Please design the cross member at the user's end of a belt squat machine's base.

Datum: the middle of its centreline, 40.4 mm above the floor.

- Two side members of 50.8 mm square tube run back from its ends at right angles, centrelines at ±466.6 mm, forming flush corners.
- Two inner members of the same tube meet its rear face at ±139.1 mm.
- Two 5 mm foot plates rest on top, 65.8 mm above the floor. Each is held here by two M8 countersunk screws, at 177 and 417 mm either side of the middle, on the centreline.
- Foot discs of 100 mm lie underneath at ±432 mm, their tops 15 mm above the floor.

A user may put 3.7 kN on one foot, as near the middle as 92 mm. The machine stands indoors and meets sweat. We need 1,000 a year.

The foot plates above and the discs below leave 50.8 mm of height, so I take the same square tube as the neighbours, in S355 with a 2.5 mm wall.

The worst case is 3.7 kN at 92 mm from the middle, with the rail resting on its feet at ±432 mm. Ignoring help from the inner members, the moment is 3.7 kN x 340 x 524 / 864 mm = 763 N·m. On a section modulus of about 7,000 mm³ that is 109 MPa, against 355.

Both ends are sawn at 45°, which makes the rail 984 mm long on its outer face and 882 mm on its inner one. The mitres close the tube ends at the corners, and the welds run round plain flat faces.

Nobody can reach a nut inside the closed tube. The four screws therefore go into blind rivet nuts, set in 11 mm holes. These are drilled in the top wall only; the lower wall stays whole.

The part in CadQuery (millimetres):

```python
"""Front rail.

The origin is one end of the centreline, 466.6 mm from the brief's datum at its middle.
x runs along the rail, +y points to its longer, outer face and z points up.
"""

from math import radians, tan
import cadquery as cq

TUBE, WALL = 50.8, 2.5
SQUARE = (TUBE, TUBE, WALL, 5)
RIVET_NUT = {6: (9, 12), 8: (11, 12)}  # diameter and length as set
SIDES = (-1, 1)
FRAME_W = 984
SIDE_Y = (FRAME_W - TUBE) / 2
DECK_Y = 297
DECK_PITCH = 240


def box_tube(section, length, start=0, end=0):
    """A box tube along x; its ends are mitred about z."""
    w, h, wall, r = section
    blank = cq.Workplane("YZ", origin=(-w, 0, 0))
    outer = blank.rect(w, h).extrude(length + 2 * w).edges("|X").fillet(r)
    bore = (
        blank.rect(w - 2 * wall, h - 2 * wall)
        .extrude(length + 2 * w)
        .edges("|X")
        .fillet(r - wall)
    )
    a, b = w * tan(radians(start)), w * tan(radians(end))
    mitres = (
        cq.Workplane("XY")
        .polyline([(-a, -w), (length - b, -w), (length + b, w), (a, w)])
        .close()
        .extrude(h, both=True)
    )
    return outer.cut(bore).intersect(mitres)


holes = (
    cq.Workplane("XY")
    .pushPoints([(SIDE_Y + s * DECK_Y + t * DECK_PITCH / 2, 0) for s in SIDES for t in SIDES])
    .circle(RIVET_NUT[8][0] / 2)
    .extrude(TUBE)
)

result = box_tube(SQUARE, 2 * SIDE_Y, -45, 45).cut(holes)
```
